- Sets the slack of a chain inside a robot arm. The arm's tube ends in a neck plate that is screwed to two bars, and one of these parts lies between each bar and the plate.
- Datum: the arm's middle, x across, y outward.
- Each bar covers x ±45.5 and y 36 to 84, between two side plates 90.9 apart.
- Two M6 screws at x ±20 and an 8 mm dowel at x 0, all at y 60, cross the joint.
- A new chain is right with 1.52 between bar and plate. With no gap it is slack enough to close by hand. A worn chain needs more.
- It must go in and out from the outer side with the screws only slackened and the dowel in place.
- Squeezed by up to 20 kN, mostly by the two screws.
- Ten a year, plus thicker ones for worn chains.

Going in past screws and a dowel that stay in place decides the shape: a comb. Three slots 8.5 mm wide open at the inner edge and end round the screws' line at y 60, so the shim slides in from outside until it lies over the whole bar. All three are the dowel's width plus half a millimetre, which also clears the M6 screws.

It is laser-cut from 1.52 mm 5052-H32 sheet, exactly the gap that a new chain wants. Thicker ones for a worn chain come from the same drawing in another sheet.

The outline is 88.9 x 48 mm, 1 mm short of the side plates at each end, with corners rounded to 2 mm so that they don't catch. About 3,570 mm² remain beside the slots. Under 20 kN that is 5.6 MPa, so soft sheet does not creep and the joint stays tight.

CAD program (FreeCAD, mm):

```python
"""Neck shim. Slips in past the slackened screws. Without it the chain is 3 slack and closes by hand; thicker ones take up 1 % of wear at 5.5."""

import FreeCAD as App
import Part
from FreeCAD import Vector

DOWEL_D = 8
ROOT_X = 55
ROOT_T = 9.53
ROOT_INNER = ROOT_X - ROOT_T
NECK_BAR = (36, 84)
NECK_BOLTS = (-20, 20)
SHIM_T = 1.52
NECK_BOLT_Z = sum(NECK_BAR) / 2


def slot(x):
    """A cutter for a slot that is open at the low side of the bar and ends round the bolt."""
    r = (DOWEL_D + 0.5) / 2
    low = NECK_BAR[0] - 1
    left = Vector(x - r, NECK_BOLT_Z, -1)
    right = Vector(x + r, NECK_BOLT_Z, -1)
    sides = Part.makePolygon([left, Vector(x - r, low, -1), Vector(x + r, low, -1), right])
    end = Part.Arc(right, Vector(x, NECK_BOLT_Z + r, -1), left).toShape()
    return Part.Face(Part.Wire(sides.Edges + [end])).extrude(Vector(0, 0, SHIM_T + 2))


half = ROOT_INNER - 1
shim = Part.makeBox(2 * half, NECK_BAR[1] - NECK_BAR[0], SHIM_T, Vector(-half, NECK_BAR[0], 0))
shim = shim.makeFillet(2, [e for e in shim.Edges if e.BoundBox.ZLength > SHIM_T / 2])
shim = shim.cut([slot(x) for x in (0, *NECK_BOLTS)])

result = shim
Part.show(result)
```
